- Carries the far side of a tilting wrist in its fork, and lets a 6 mm cable loom through along the axis.
- Datum: the wrist's end face at 0, outward positive.
- A 40 x 52 x 7 ball bearing is pressed into the wrist from −7 to 0. Its inner ring must be free to slide on this part.
- A wave washer, 1.5 high when squeezed, preloads the inner ring and must not touch the outer one.
- The fork's cheek runs from 3 to 11, with a 54 bore. Its outer face has six M3 threads on a 65 circle, and on the same circle, midway between two of them, a 3 mm gauge hole that must stay reachable. The recess round it is 76 across.
- Radial load up to 0.7 kN; the wrist turns ±120°.
- 60 needed each year.

Every working surface is round and shares one axis, so I turn it from 6061 bar and drill the flange.

The bearing seat is 39.98, which lets the inner ring slide under the washer's push. At 0.7 kN it is pressed with 700 / (40 x 7) = 2.5 MPa, which aluminium takes easily. The shoulder behind the washer starts at 1.5 and is only 44.8 across, so the washer bears on the inner ring alone.

From 4 to 11 a pilot of 53.97 centres the part in the cheek. The flange is 74 x 4, inside the 76 recess, with six clearance holes for the M3 screws. A seventh hole on the same circle lets the gauge pin through. The 32 bore gives the loom room to twist and still leaves 4 mm of wall under the bearing.

The part in OpenSCAD (millimetres):

```openscad
// Small journal.

$fn = 96;

fit = 0.03;  // a pilot is this much under its bore
float_fit = 0.02;  // a far bearing's inner ring slides on its seat
wave_room = 1.5;  // a wave washer in this room preloads it

d = 40;
od = 52;
width = 7;
pilot = 54;
seat = 11;
flange = 74;
t = 4;
circle_d = 65;
bore = 32;

joint_gap = 3;  // between a barrel and its cheek
clearance = 3.4;  // M3
eps = 0.5;

pilot_r = (pilot - fit) / 2;
seat_r = (d - float_fit) / 2;
neck_r = (d + 0.4 * (od - d)) / 2;  // a wave washer and its shoulder bear on a bearing's inner ring only

function xy(p) = [p[0], p[1]];

// The outline through [r, z] or [r, z, chamfer].
function chamfered(profile) = let (n = len(profile)) [
    for (k = [0 : n - 1])
        let (p = profile[k])
        each len(p) == 2 ? [p] : [
            for (other = [profile[(k + n - 1) % n], profile[(k + 1) % n]])
                let (side = xy(other) - xy(p))
                xy(p) + side * p[2] / norm(side)
        ]
];

// A solid of revolution about Z.
module turned(profile) {
    rotate_extrude()
        polygon(chamfered(profile));
}

module journal_profile() {
    turned([
        [bore / 2, -width, 1],
        [seat_r, -width, 0.8],
        [seat_r, wave_room],
        [neck_r, wave_room],
        [neck_r, joint_gap + 1],
        [pilot_r, joint_gap + 1, 0.5],
        [pilot_r, seat],
        [flange / 2, seat],
        [flange / 2, seat + t, 0.5],
        [bore / 2, seat + t, 2],
    ]);
}

module journal_holes() {
    for (angle = [30, 90, 150, 210, 270, 330, 0])  // the odd one lets the gauge pin through
        rotate([0, 0, angle])
            translate([circle_d / 2, 0, seat - eps])
                cylinder(d = clearance, h = t + 2 * eps);
}

difference() {
    journal_profile();
    journal_holes();
}
```
